Diesel is poured into a tank that lies below a removable cover, and this neck leads it through. The datum is the top face of the tank's steel boss, 50 mm across and threaded M36 x 1.5 to a depth of 17. The cover's top is 74.7 mm above it. A rubber grommet of 47.4 mm bore sits in the cover, with its lip reaching 77.7. The cap has an M36 x 1.5 male thread 12 mm long and must close clear of the lip. With the cap off, the cover must lift away over the neck. A 24 mm nozzle spout has to go in. The neck sees rain, diesel and knocks from the nozzle. Each vehicle has two tanks, so 120 are needed a year.

Everything here is round and threaded, so the neck is turned from one bar of 6061-T6 and anodised. It needs no paint that a nozzle would chip.

The outside is a plain 48 mm cylinder. It fills the 47.4 mm grommet with a light squeeze, and the cover slides off over it. The neck is 86 mm high, which puts its rim 8.3 mm above the grommet's lip and keeps the cap clear.

Below the shoulder a 12 mm M36 x 1.5 thread goes into the boss, with a relief so that the shoulder seats. The 26 mm bore takes the spout and leaves 3.75 mm of wall at the relief. At the top the cap's thread is 18 mm deep, more than its 12. A cone under it guides spout and fuel into the bore.

CAD program (FreeCAD, mm):

```python
"""Filler neck."""

import FreeCAD as App
import Part
from FreeCAD import Vector

NECK_D = 48
FILLER_NECK_L = 86
FILLER_THREAD = 36


def chamfered(points):
    """The corners (r, z) of a turned section; a third number breaks that corner by so much."""
    out = []
    for k, (r, z, *size) in enumerate(points):
        corner = Vector(r, 0, z)
        if size:
            for near in (points[k - 1], points[(k + 1) % len(points)]):
                step = (Vector(near[0], 0, near[1]) - corner).normalize() * size[0]
                out.append(corner + step)
        else:
            out.append(corner)
    return out


def half_section(points):
    corners = chamfered(points)
    return Part.Face(Part.makePolygon(corners + corners[:1]))


FILLER_NECK_TAP, NECK_BORE, NECK_THREAD_L, NECK_RELIEF = 18, 26, 12, 3.15
FILLER_NECK = [  # M36 x 1.5 outside below and inside on top
    (NECK_BORE / 2, -NECK_THREAD_L), (FILLER_THREAD / 2, -NECK_THREAD_L, 1), (FILLER_THREAD / 2, -NECK_RELIEF), (FILLER_THREAD / 2 - 1.25, -NECK_RELIEF), (FILLER_THREAD / 2 - 1.25, 0),
    (NECK_D / 2, 0, 0.5), (NECK_D / 2, FILLER_NECK_L, 1), (FILLER_THREAD / 2, FILLER_NECK_L), (FILLER_THREAD / 2, FILLER_NECK_L - FILLER_NECK_TAP), (FILLER_THREAD / 2 - 0.75, FILLER_NECK_L - FILLER_NECK_TAP),
    (FILLER_THREAD / 2 - 0.75, FILLER_NECK_L - FILLER_NECK_TAP - 6), (NECK_BORE / 2, FILLER_NECK_L - FILLER_NECK_TAP - 12)]

result = half_section(FILLER_NECK).revolve(Vector(0, 0, 0), Vector(0, 0, 1), 360)
Part.show(result)
```
